A gas probe and its stem are bolted to a pipe section through one flat piece, which also closes the gas seal. Datum: the probe's axis and the pipe section's seat.

- Seat: flat, 55.4 mm long between two shoulders and 52 mm wide.
- Four M6 x 16 screws on a 43 mm square, over 1.6 mm washers, 9.9 across. Each needs 8 mm of thread in the seat.
- A 3 mm pin stands 3 mm proud of the seat, 22.5 mm downstream, and must allow one position only.
- A graphite ring, 29.5 to 35.5 mm across, is pressed flush with the seat.
- The stem has a 21.9 mm spigot and a 44 mm foot that rests on top. It is welded from below, where the seat has a recess 26 mm across.
- Each screw carries 2.1 kN at the 24 bar proof test.
- Dry gas, up to 220 °C. 2,000 a year.

The screws need 8 mm of thread, so the plate can be 6.4 mm thick at most; it is 6. Each pair of screws pulls 4.2 kN about 11 mm outside the seal's push. Across the middle, with 33 mm of plate beside the hole, that is 4,200 × 11 / 198 = 233 MPa. The welded-in stem helps, but 304 yields at about 210 cold and less at 220 °C, so tests at both must show that the plate stays flat.

The blank is laser-cut 304, which welds to the stem. The sealing face, bore and holes are then machined, as a cut sheet is not flat enough for graphite. At 55 mm square it drops between the shoulders with 0.2 mm each side.

The 22 mm hole takes the spigot with 0.1 mm of play. The pin's hole is 3.6 mm wide, so the pin sets the direction without fighting the screws. It is blind, leaving 1.3 mm of metal above its drilled point.

The part in build123d (millimetres):

```python
"""Stem plate."""

from math import radians, tan
from build123d import *

DOWEL_D = 3
DOWEL_Y, DOWEL_OUT, DOWEL_PLAY = 22.5, 3, 0.6  # one in the seat lets the probe in one way only
BOLT_PITCH = 43
BOLT_HOLE = 6.6
PLATE_W = 55
PLATE_T = 6
PLATE_R = 3
STEM_D = 22


def lean(length, angle):
    return length * tan(radians(angle))


def point(d):
    """Length of a 118 degree drill's point."""
    return lean(d / 2, 31)


def section(*corners):
    """Half section of a round piece from corners (diameter, z), or (diameter, z, radius) where rounded."""
    with BuildSketch(Plane.XZ, mode=Mode.PRIVATE) as half:
        with BuildLine():
            Polyline([(c[0] / 2, c[1]) for c in corners], close=True)
        make_face()
        for d, z, radius in (c for c in corners if len(c) == 3):
            fillet(half.vertices().sort_by_distance((d / 2, z, 0))[0], radius)
    return half.sketch


def drilled(d, depth):
    """The room of a blind drilled hole, down from z = 0."""
    with BuildPart(mode=Mode.PRIVATE) as hole:
        revolve(section((0, 0), (d, 0), (d, -depth), (0, -depth - point(d))))
    return hole.part


with BuildPart() as plate:
    with BuildSketch():
        RectangleRounded(PLATE_W, PLATE_W, PLATE_R)
    extrude(amount=PLATE_T)
    Hole(STEM_D / 2)
    with GridLocations(BOLT_PITCH, BOLT_PITCH, 2, 2):
        Hole(BOLT_HOLE / 2)
    with Locations(Location((0, DOWEL_Y, 0), (180, 0, 0))):
        add(drilled(DOWEL_D + DOWEL_PLAY, DOWEL_OUT + DOWEL_PLAY), mode=Mode.SUBTRACT)

result = plate.part
```
